Design the blade that lifts pallets on a small indoor robot; we make 50 a year. Datum: the blade's top face and the carriage's upright front, distances forward in mm.

The carriage offers a recess, open below, 46.6 wide and 13 high, from 2 to 17.5 forward, with three M4 threads facing down at 11 forward, x 0 and ±16. Ahead of it you may be 67 wide. At its lowest the blade runs over a table that begins at 124 forward and lies 10 below the datum. The pallet's channel is 19 high and 134 wide; its load centre is at 202, and the blade must reach at least 40 past it.

It carries 5 N in use and 10 N in tests. With 5 N on, the blade alone may sag 1.5 at the tip. If the tip catches, the lift pushes with 74 N. Rooms stay under 30 °C.

Sag decides both material and shape. With 3 GPa for solid PLA, I estimate 1.1 mm at the tip under 5 N, still to be tested; PETG at about 2 GPa would give 1.7 mm and miss. PLA softens with heat, but the rooms stay well below that.

The blade is as wide as allowed, 67 mm, and flat on top to 246.5 mm. Its thickness follows the moment: 13 mm at the root, 6.7 mm at 130 forward, 3.5 mm at the tip, 248 forward. That leaves 3 mm over the table's edge. A small chamfer leads the tip into the pallet.

A 46 mm tongue fills the recess, with three 4.5 mm holes whose counterbores hide the screw heads. The section there is the weakest: 74 N x 237 mm on about 750 mm³ gives 23 MPa. It is printed solid on its top face, so the layers run along the blade.

CAD program (FreeCAD, mm):

```python
"""Fork. Origin on its top face, under the housing's upright front; the blade points to -x."""

import FreeCAD as App
import Part
from FreeCAD import Vector

PLAY = 0.3  # between prints that locate each other
CARRIAGE_W = 67
FLARE = 17.5
WEB_W = 46
WEB_REAR = -2
FORK_T = 13
FORK_TIP = -248  # the pallet's deck lies on its flat top, which reaches 44 past the load's centre
FORK_TAPER = (-130, 6.7)  # where the taper eases, and the thickness there
FORK_NOSE = (3.5, 1.5)  # thickness and chamfer of the tip
FORK_SCREWS = [(x, -11) for x in (-16, 0, 16)]
FORK_SINK = 2.4
BUTTON_HEAD = {3: (5.7, 1.65, 2), 4: (7.6, 2.2, 2.5)}
CLEAR = {1.6: 2, 2.2: 2.6, 2.5: 2.9, 3: 3.4, 4: 4.5}
Z = Vector(0, 0, 1)


def bores(points, way, d, depth):
    """Flat-bottomed holes into the face that looks along way."""
    return [Part.makeCylinder(d / 2, depth, Vector(*p), -way) for p in points]


(end, thin), (tip, lead) = FORK_TAPER, FORK_NOSE
profile = [(-FLARE, 0), (FORK_TIP + lead, 0), (FORK_TIP, -lead), (FORK_TIP, -tip), (end, -thin), (-FLARE, -FORK_T)]
points = [Vector(x, -CARRIAGE_W / 2, z) for x, z in profile]
blade = Part.Face(Part.makePolygon(points + points[:1])).extrude(Vector(0, CARRIAGE_W, 0))
tongue = Part.makeBox(FLARE + WEB_REAR, WEB_W, FORK_T, Vector(-FLARE, -WEB_W / 2, -FORK_T))
fork = blade.fuse(tongue).removeSplitter()

screws = [(y, x, -FORK_T) for x, y in FORK_SCREWS]
fork = fork.cut(bores(screws, -Z, CLEAR[4], FORK_T))
fork = fork.cut(bores(screws, -Z, BUTTON_HEAD[4][0] + 2 * PLAY, FORK_SINK))

result = fork.removeSplitter()
Part.show(result)
```
